Draw the outline and holes of a small circuit board that reads touch cells in a fingertip sensor. Datum: centre line x = 0, sensor root y = 0, nose toward -y.

- Two studs of 1.2 mm stand at y -5.1 and -21.5.
- Six upright tiles, 4.4 mm wide and 0.8 mm thick, are soldered to this board by two lands each, 1.6 mm apart. Their outer faces lie at x ±6.5 with middles at y -9.3 and -15.8, and at the nose with middles at (±3.67, -22.81), facing 33° off the centre line.
- A rubber band wraps the tiles and, at y -3.2, the frame's heel. It must press on these, not on this board.
- A rubber ring lies on top and encloses air over x ±3.4, y -5.8 to -20. The air must escape downward into an open pocket.

The tiles have to stand true without a fixture of their own. The ring presses on the board with 19 N at rest, squeezed by 0.05 mm. A touch of 30 N on the sensor squeezes it by 0.05 mm more, so the board takes up to about 38 N. We need 20 a year.

The board has to place six tiles as well as connect them, so its outline does both. It is FR4, 0.8 mm thick, and the outline is routed.

Each tile gets a notch 4.6 mm wide and 0.8 mm deep, measured from the tile's outer face. The tile bears on the notch's floor and ends flush where the band needs it. Round reliefs of 1 mm in both corners let a square tile reach that floor, which a round cutter would otherwise prevent. They also cut away the notch's short sides, so it is 4.68 mm wide at its floor, and the tile has 0.14 mm of play on each side.

Two half holes of 0.6 mm in the floor, 1.6 mm apart, are plated and face the tile's lands. The solder joins them there.

Between the tiles the board's edge lies 0.3 mm inside their faces, so the band doesn't touch it. Holes of 1.3 mm fit the studs. A vent of 0.6 mm at (2.4, -16.2) lets the enclosed air out.

The model, in build123d:

```python
"""Face board."""

import math
from build123d import *

PAD_W = 18
PAD_L = 26
PAD_NOSE_R = 8
RIM = 0.7
SKIN, ELECTRODE = 0.7, 0.5  # two rubber caps, bonded on the pressure plate
PLATE_WALL = 0.8
SIDE_GAP = 0.5
BOARD_T = 0.8
TILE_W = 4.4
NOTCH_PLAY, RELIEF_D = 0.1, 1  # each tile bears on the floor of a notch in the face board's rim, flush with its face
JOINT_D, JOINT_PITCH = 0.6, 1.6  # two plated half holes in a notch meet the tile's lands: cell and shield
SIDE_TILES_Y, NOSE_ANGLE, NOSE_OUT, NOSE_FACET = (-9.3, -15.8), 33, 4.9, 5  # the nose's facets: from the middle of its radius, and their width
FACET_CORNER, FACE_INSET = (1.7, 2.5), 0.3  # cut corners at the heel; the face board's edge inside the facets
STUDS = [(0, -5.1), (0, -21.5)]
STUD_HOLE = 1.3
VENT_D, VENT_AT = 0.6, (2.4, -16.2)  # through the face board, from the air inside the rubber ring
RUBBER = SKIN + ELECTRODE
LAYERS = RUBBER + PLATE_WALL + SIDE_GAP


def nose_facet(hand=1):
    """The middle of a facet of the nose, the way along it toward the side, and the way out of it."""
    turn = math.radians(NOSE_ANGLE)
    along, out = Vector(hand * math.cos(turn), math.sin(turn)), Vector(hand * math.sin(turn), -math.cos(turn))
    return Vector(hand * (PAD_W / 2 - PAD_NOSE_R), -RIM - PAD_L + PAD_NOSE_R) + out * NOSE_OUT, along, out


def facet_plan(inset=0.0, heel_out=0.0):
    """The facets on which the cells lie: two sides, and two at the nose. The heel has none, and may run out further."""
    side, heel = PAD_W / 2 - LAYERS, -RIM - LAYERS + heel_out
    middle, along, _ = nose_facet()
    half = [*(tuple(middle + along * end * NOSE_FACET / 2)[:2] for end in (-1, 1)),
            (side, SIDE_TILES_Y[1] - NOSE_FACET / 2), (side, heel - FACET_CORNER[1]), (side - FACET_CORNER[0], heel)]
    with BuildSketch() as plan:
        Polygon(*half, *((-x, y) for x, y in half[::-1]), align=None)
        if inset:
            offset(amount=-inset, kind=Kind.INTERSECTION)
    return plan.sketch


def tile_spots():
    """In plan, the middle of each tile's outer face; its own y points outward."""
    spots = []
    for hand in (-1, 1):
        spots += [Location((hand * (PAD_W / 2 - LAYERS), y), -90 * hand) for y in SIDE_TILES_Y]
        spots.append(Location(nose_facet(hand)[0], 180 + NOSE_ANGLE * hand))
    return spots


def face_plan():
    """The face board without its plated half holes: a notch for each tile, relieved in both corners."""
    facets, notch_w, relief = facet_plan(FACE_INSET), TILE_W + 2 * NOTCH_PLAY, RELIEF_D / 3
    with BuildSketch() as plan:
        add(facets)
        with Locations(*tile_spots()):
            Rectangle(notch_w, 2 * BOARD_T, mode=Mode.SUBTRACT)
            with Locations((0, relief - BOARD_T)), GridLocations(notch_w - 2 * relief, 0, 2, 1):
                Circle(RELIEF_D / 2, mode=Mode.SUBTRACT)
    return plan.sketch


def joint_spots(spot):
    """The half holes in one tile's notch: its cell, then its shield."""
    return [tuple((spot * Location((side * JOINT_PITCH / 2, -BOARD_T))).position)[:2] for side in (1, -1)]


plan = face_plan()
with BuildPart() as board:
    with BuildSketch():
        add(plan)
        with Locations(*(joint for spot in tile_spots() for joint in joint_spots(spot))):
            Circle(JOINT_D / 2, mode=Mode.SUBTRACT)
        with Locations(*STUDS):
            Circle(STUD_HOLE / 2, mode=Mode.SUBTRACT)
        with Locations(VENT_AT):
            Circle(VENT_D / 2, mode=Mode.SUBTRACT)
    extrude(amount=BOARD_T)

result = board.part
```
